We need a brace for the corner where a roof beam of the packing cell meets a rear upright. Take the inner corner as datum. The beam is a 90 mm square tube that runs forward, with its underside on the datum. The upright is a 45 mm square tube that runs down, with its front face on the datum; their middle planes coincide. A weld bead lies in the corner itself. A lifting boss of 40 diameter ends flush in the beam's underside, 265 mm forward, and the brace must not cover it.

The worst load comes when the cell is craned in: 1,350 kg on four eyes, of which we count two, so 6,600 N at that boss. Dry hall, painted frame. 60 a year.

The brace has to carry 6,600 N from a point 265 mm out into the upright. A flat triangular plate on the tubes' middle plane does this without twisting them. I laser-cut it from 8 mm S235, which welds to the frame and is painted with it.

It runs 245 mm along the beam, so it stops at the boss's edge, and 180 mm down the upright. The inner corner is cut off by 15 mm to pass over the weld bead there. That leaves 165 mm against the upright. If the plate took the whole moment, 6,600 × 265 = 1.75 million Nmm on a section of 8 × 165² / 6 = 36,300 mm³ gives 48 MPa, far below the steel's 235.

The two tips end in 8 mm flats, not points, so the weld has metal to finish on.

CAD program (build123d, mm):

```python
"""Gusset. The origin is the inner corner: X runs forward along the beam, Y down the upright. The tubes' middle plane lies at half the plate's thickness, z = 4."""

from build123d import *

def prism(outline, amount, plane=Plane.XY, radius=0, mode=Mode.ADD, both=False):
    """Extrudes an outline along its plane's normal, with all corners rounded if a radius is given."""
    with BuildSketch(plane, mode=Mode.PRIVATE) as section:
        Polygon(*outline, align=None)
        if radius:
            fillet(section.vertices(), radius)
    extrude(section.sketch, amount, dir=plane.z_dir, both=both, mode=mode)


GUSSET_T, GUSSET_RUN, GUSSET_DROP = 8, 245, 180

with BuildPart() as gusset:
    prism([(0, 15), (15, 0), (GUSSET_RUN, 0), (GUSSET_RUN, 8), (8, GUSSET_DROP), (0, GUSSET_DROP)], GUSSET_T)

result = gusset.part
```
